- Inner half of a round shoulder on a desk figure. It joins the arm to the body.
- Datum: the shoulder's centre. The shoulder axis runs sideways and the arm leaves at right angles to it.
- Body side: a flat thrust face 10.5 mm from the centre, against a boss 26.8 mm across. A peg enters there with a key of 6.8 × 7.6 mm, 1.6 deep, held by a 2.3 × 8 screw (head 4.4) driven from the arm's side.
- Outer half: meets at the centre plane. It is a ball of 28.6 mm with a snout to 15.5 mm along the arm, and is joined for good.
- Arm socket: a tube 9 mm across, from 13.2 mm towards the hand to 11.3 mm behind the centre. Its two jaws spread 0.3 mm each when the arm snaps in.
- The arm's stem is 8 mm across.
- Load: 10 N at 56.6 mm from the axis, either way.
- Build rate: 60,000 a year.

The load turns the shoulder with 566 N·mm, and all of it passes through the small key. Spread over its four flats, that is about 12 MPa on average and twice that at the corners, which ABS stands. The pocket has 1.8 mm of plastic behind it for the screw head to pull on.

The shell is moulded in ABS with 2 mm walls, because solvent cement then welds it to its other half. A 1.2 mm lip locates the two while the cement sets. Towards the body the ball runs into a collar 26.4 mm across, just inside the boss it turns against.

Two ribs carry the socket. The rear one cradles its end. The front one is a full bulkhead, 8.5 mm from the centre, with an opening 0.4 mm wider than the tube on each side where the jaws move. They can spread to let the arm in, but a forced arm soon bears on the bulkhead instead of bending them further.

The model, in CadQuery:

```python
"""Pod inner. The origin is the shoulder's centre; z runs along the shoulder axis, away from the body, and the hand lies towards -y."""

from math import acos, atan2, cos, hypot, radians, sin, tan
import cadquery as cq

WALL = 1.8
ARM_WALL = 2  # the shoulder's two cemented halves
THIN = 1.5  # round the key's pocket
DRAFT = 1
PLAY = 0.2  # on the diameter of a moulded bearing
LIP_HIGH, LIP_PLAY = 1.2, 0.1  # step joint between two shells
CLEAR_D = 2.6
PEG_D = 10
PEG_FLATS = (6.8, 7.6)
KEY_DEEP = 1.6
SHOULDER_X = 39.8
POD_X, POD_R, COLLAR_R, SNOUT_Y, SNOUT_R = 50.3, 14.3, 13.2, 15.5, 7.6
SHEATH_D = 9
SHEATH_Y = (-13.2, 11.3)
STEM_D = 8


def lean(depth, angle=DRAFT):
    return abs(depth) * tan(radians(angle))


def turned(points):
    """A closed outline of (radius, z), revolved about z."""
    return cq.Workplane("XZ").polyline(points).close().revolve(360, (0, 0), (0, 1))


def pin(d, root, tip, draft=0.6):
    """A drafted boss or cored hole along z, d across at its tip."""
    return turned([(0, root), (d / 2 + lean(tip - root, draft), root), (d / 2, tip), (0, tip)])


POD_SEAT = SHOULDER_X - POD_X


def pod_corners(inset):
    """The pod's radius, and the corners of its snout from the tip to where it touches the ball."""
    r, end = POD_R - inset, (SNOUT_R - 0.6 * inset, SNOUT_Y - 0.5 - inset)
    touch = atan2(*end) + acos(r / hypot(*end))
    return r, [(STEM_D / 2 - 0.5, -end[1] - 0.5), (end[0], -end[1]), (r * sin(touch), -r * cos(touch))]


def pod_skin(inset=0.0):
    r, corners = pod_corners(inset)
    return (
        cq.Workplane("XY")
        .polyline([(0, r), (0, corners[0][1])] + corners)
        .threePointArc((r, 0), (0, r))
        .close()
        .revolve(360, (0, 0), (0, 1))
    )


def pod_seam(inset):
    """The pod's outline at z = 0, as high as the lip."""
    r, corners = pod_corners(inset)
    left = [(-x, y) for x, y in corners]
    return (
        cq.Workplane("XY")
        .polyline(left[::-1] + corners)
        .threePointArc((0, r), left[-1])
        .close()
        .extrude(LIP_HIGH)
    )


# With a cradle for the sheath's end, and a bulkhead that backs its jaws when the arm is forced
room = (
    pod_skin(ARM_WALL)
    .cut(cq.Workplane("XY", origin=(0, 0, POD_SEAT + WALL)).rect(40, 40).extrude(-20))
    .union(pin(2 * (COLLAR_R - ARM_WALL) - 0.2, -4, POD_SEAT + WALL, 2))
)
for y, wide, tip in ((-8.5, 2 * POD_R, 0), (8, 8, 2)):
    room = room.cut(
        cq.Workplane("XY", origin=(0, y, -POD_R)).rect(wide, 1.3).extrude(POD_R - tip, taper=0.6)
    )

collar = (
    turned([(0, POD_SEAT), (COLLAR_R - 0.2, POD_SEAT), (COLLAR_R, -4), (0, -4)])
    .faces("<Z")
    .edges()
    .fillet(0.8)
)

lip = pod_seam(ARM_WALL / 2 + LIP_PLAY / 2).cut(pod_seam(ARM_WALL))

stem_from = -SHEATH_Y[0] - 0.5
sheath_end = SHEATH_Y[1] - 1
arm_hole = (
    cq.Workplane("XZ")
    .slot2D(SHEATH_D + 0.8, SHEATH_D + PLAY)
    .extrude(-SHEATH_Y[0] - 1)
    .union(
        cq.Workplane("XZ", origin=(0, sheath_end, 0))
        .circle((SHEATH_D + PLAY) / 2)
        .extrude(sheath_end)
    )
)
stem_hole = (
    cq.Workplane("XZ", origin=(0, -stem_from, 0))
    .circle((STEM_D + PLAY) / 2)
    .extrude(SNOUT_Y + 1 - stem_from)
)

# Takes a pivot's key and its screw; z runs into the shell
key_boss = pin(PEG_D + 2 * THIN, POD_SEAT + WALL / 2, POD_SEAT + KEY_DEEP + WALL, 2)
key_pocket = (
    cq.Workplane("XY", origin=(0, 0, POD_SEAT))
    .circle((PEG_D + 0.1) / 2)
    .extrude(KEY_DEEP)
    .intersect(
        cq.Workplane("XY", origin=(0, 0, POD_SEAT))
        .rect(PEG_FLATS[1] + 0.15, PEG_FLATS[0] + 0.15)
        .extrude(KEY_DEEP)
    )
    .union(pin(CLEAR_D, POD_SEAT + KEY_DEEP, POD_SEAT + KEY_DEEP + WALL + 1))
)

result = (
    pod_skin()
    .intersect(cq.Workplane("XY", origin=(0, 0, POD_SEAT)).rect(40, 40).extrude(-POD_SEAT))
    .union(collar)
    .cut(room)
    .union(lip)
    .cut(arm_hole)
    .cut(stem_hole)
    .union(key_boss)
    .cut(key_pocket)
)
```
